An over-centre latch shuts the door of a waterproof camera case. Your part is the outer cover that pulls on the door. Datum: the axis of its pivot pin; x toward the door, z up.

The 2 mm pin is 32 mm long and fast in a link 25.2 mm wide, with ends of 2.4 mm radius; your part turns on it. The link's other pivot, at x 13.8, z 0.9, sits in case lugs that rise to z 3.3. Under your part the case's roof lies at z -5 and ramps up from x 11.6 to z -3.7, where the door's top carries on, then rounds down at 4 mm radius to the door's back at x 25.

The door has a ridge 25 mm wide. Its rear face overhangs by 30 degrees, 2 mm high, from a corner at x 22.8, z -1.4. Your part hooks in there and pulls with up to 60 N. The distance from hook to pin sets that pull.

A thumb must reach the link's front end and the catch in its middle. Salt water and knocks; 100,000 a year.

I make it a hood: two 3 mm cheeks run from the pin to a hook across the back, 26 mm apart inside to clear the link. The roof, 1.6 mm thick, starts 11.8 mm behind the pin, so the front stays open for the thumb.

Each cheek carries 30 N on a 2 mm pin, 30 / (2 x 3) = 5 MPa, which black polycarbonate bears easily. The holes are 2.2 mm so that the cap swings freely.

The hook's face leans 5 degrees more than the ridge's, so only its tip touches. The distance that sets the pull then runs from one edge to one hole, and not to wherever two faces happen to meet.

It is injection moulded, tilted in the tool so that the undercut hook draws straight off the core. A slide on each side forms the cheek and its pin hole.

CAD program (FreeCAD, mm):

```python
"""Latch cap. The pivot pin's axis, the brief's datum, is at x -8.8, z 29.7 here."""

from math import radians, tan
import FreeCAD as App
import Part
from FreeCAD import Vector

fine_taper = 0.6
tub_h = 49.5
cap_pin, hook = (-8.8, 29.7), (14, 28.3)
cap_top = [(-12.6, 32), (-3, 33.7), (7.5, 35), (14.3, 34.5)]
cap_skirt = [(17.6, 32), (18, 26.5), (16.8, 25.5), hook, (4.4, 28.2), (2.8, 26.9), (-12.1, 26.7)]
cap_nose_round, cap_round = 1.2, 0.6
cap_w = 32
cheek_t = 3
cap_roof = 1.6
roof_edge = (3, 33)
cap_pull_angle = 49
link_pin = (5, 30.6)
hook_h = 2
hook_angle = 30
hook_relief = 5
pin_free = 2.2
pin_shift = 0.08  # the latch's pins are fast in the link, which thrusts them against one side of their holes


def lean(length, angle):
    return length * tan(radians(angle))


def up_hook(height, angle=hook_angle):
    return hook[0] + lean(height, angle), hook[1] + height


cap_hole = (cap_pin[0] + pin_shift, cap_pin[1])


def profile(curve, corners, y):
    """A face across y, bounded by a spline through curve and straight lines through corners."""
    through = [Vector(x, y, z) for x, z in curve]
    spline = Part.BSplineCurve()
    spline.interpolate(through)
    lines = Part.makePolygon([through[-1], *[Vector(x, y, z) for x, z in corners], through[0]])
    return Part.Face(Part.Wire([spline.toShape(), *lines.Edges]))


def cap_room():
    """The room under the cap's roof, which ends at the hook. Its two sides have draft along the pull."""
    roof = [(x, z - cap_roof) for x, z in cap_top[2:]]
    front, top, bottom = cap_top[0][0] - 2, cap_top[2][1], tub_h / 2
    corners = [up_hook(hook_h + 0.5, hook_angle + hook_relief), hook, (hook[0], bottom),
               (front, bottom), (front, top), (roof_edge[0], top)]
    room = profile([roof_edge, *roof], corners, -cap_w / 2).extrude(Vector(0, cap_w, 0))
    half, reach = cap_w / 2 - cheek_t, 40
    narrow, wide = half - lean(reach, fine_taper), half + lean(reach, fine_taper)
    outline = [(-wide, -reach), (wide, -reach), (narrow, reach), (-narrow, reach), (-wide, -reach)]
    wedge = Part.Face(Part.makePolygon([Vector(-reach, y, z) for y, z in outline]))
    wedge = wedge.extrude(Vector(2 * reach, 0, 0))
    wedge.rotate(Vector(0, 0, 0), Vector(0, 1, 0), cap_pull_angle)
    wedge.translate(Vector(link_pin[0], 0, link_pin[1]))
    return room.common(wedge)


# One half of the cap, from the middle to the side at +y
cap = profile(cap_top, cap_skirt, 0).extrude(Vector(0, cap_w / 2, 0))
nose = min(cap.Edges, key=lambda e: e.CenterOfMass.x)
cap = cap.makeFillet(cap_nose_round, [nose])
side_edges = [
    e for e in cap.Edges
    if e.CenterOfMass.y > cap_w / 2 - 0.001 and e.CenterOfMass.z > hook[1]
]
cap = cap.makeFillet(cap_round, side_edges)
cap = cap.cut(cap_room())
cap = cap.cut(Part.makeCylinder(pin_free / 2, cap_w, Vector(cap_hole[0], 0, cap_hole[1]), Vector(0, 1, 0)))

result = cap.fuse(cap.mirror(Vector(0, 0, 0), Vector(0, 1, 0))).removeSplitter()
Part.show(result)
```
